Two parallel beams, one above the other, carry the tool head of a small gantry. Your part joins them from behind and keeps their guide rails parallel; three sit along the beams, 140 mm apart.

Measure up and down from the midline between the beams. Each beam is 40 mm wide, its centre 25 mm from the midline, and the backs are flush. On the line where your part sits, each back has M4 threads 13.5 mm either side of its centre: a 3 mm steel strip behind a 1.5 mm lip, with 0.7 mm free behind it. At each beam's centre is a reamed hole for a 3 mm pin, in line with the rail seat.

The head pulls the upper beam forward with up to 175 N. A cable chain lies along the upper beam's top, 45 mm above the midline, and overhangs the back, so don't pass that height. Brackets begin 46 mm to the side of the outer positions. 600 a year.

Parallel rails are the real task, so pins do the placing and screws only clamp. Two 3 mm pins stand 50 mm apart, pressed into blind holes 5.8 mm deep. The four M4 holes have 0.5 mm of play and can't fight them.

The plate is 6061-T6, milled, 90 x 36 x 8 mm. At 90 mm it ends flush with both beams and stays under the chain.

The screw heads are sunk 4.5 mm, leaving 3.5 mm under them. An M4 x 8 then reaches 4.5 mm into the beam: through the lip and the full 3 mm of thread, without touching the slot's floor.

The worst bending is at the lower beam's nearer screw, 36.5 mm from the upper beam's centre: 175 x 36.5 = 6.4 N·m. Beside the counterbore, 28.5 mm of width is left at full thickness, so the stress is about 21 MPa. The thickness serves stiffness and the depth of the pins.

The part in build123d (millimetres):

```python
"""Tie plate. Its dowels keep the rail seats of the two beams parallel.

Drawn lying flat: x is up, from the midline between the beams, and the face at z = 0 lies on their backs.
"""

from build123d import *

CLEAR = {3: 3.4, 4: 4.5, 5: 5.5}
CBORE = {3: 6, 4: 7.5, 5: 10}
DOWEL_IN = {2.5: 3, 3: 5, 6: 5}
DOWEL_PRESS = 0.015
DOWEL_ROOM = 0.8
EXT_W = 40
BACK_SLOT_Y = 13.5
JOIN_T = 8
JOIN_GRIP = 3.5
JOIN_R = 1.5
TIE_W = 36
BEAM_STEP = 50
DOWN = (Align.CENTER, Align.CENTER, Align.MAX)


def dowel_seats(plane, points, d):
    """Blind holes, reamed tight, for the dowels that stand out of a plane."""
    with Locations(*[plane * Pos(*at) for at in points]):
        Cylinder((d - DOWEL_PRESS) / 2, DOWEL_IN[d] + DOWEL_ROOM, align=DOWN, mode=Mode.SUBTRACT)


def counterbores(plane, points, size, depth, d=None):
    with Locations(*[plane * Pos(*at) for at in points]):
        CounterBoreHole(CLEAR[size] / 2, (d or CBORE[size]) / 2, depth)


UNDERSIDE = Rot(0, 180, 0)
TIE_L = BEAM_STEP + EXT_W
TIE_SCREWS = [(i * BEAM_STEP / 2 + j * BACK_SLOT_Y, 0) for i in (-1, 1) for j in (-1, 1)]
TIE_PINS = [(-BEAM_STEP / 2, 0), (BEAM_STEP / 2, 0)]

with BuildPart() as p:
    with BuildSketch():
        RectangleRounded(TIE_L, TIE_W, JOIN_R)
    extrude(amount=JOIN_T)
    counterbores(Pos(0, 0, JOIN_T), TIE_SCREWS, 4, JOIN_T - JOIN_GRIP)
    dowel_seats(UNDERSIDE, TIE_PINS, 3)

result = p.part
```
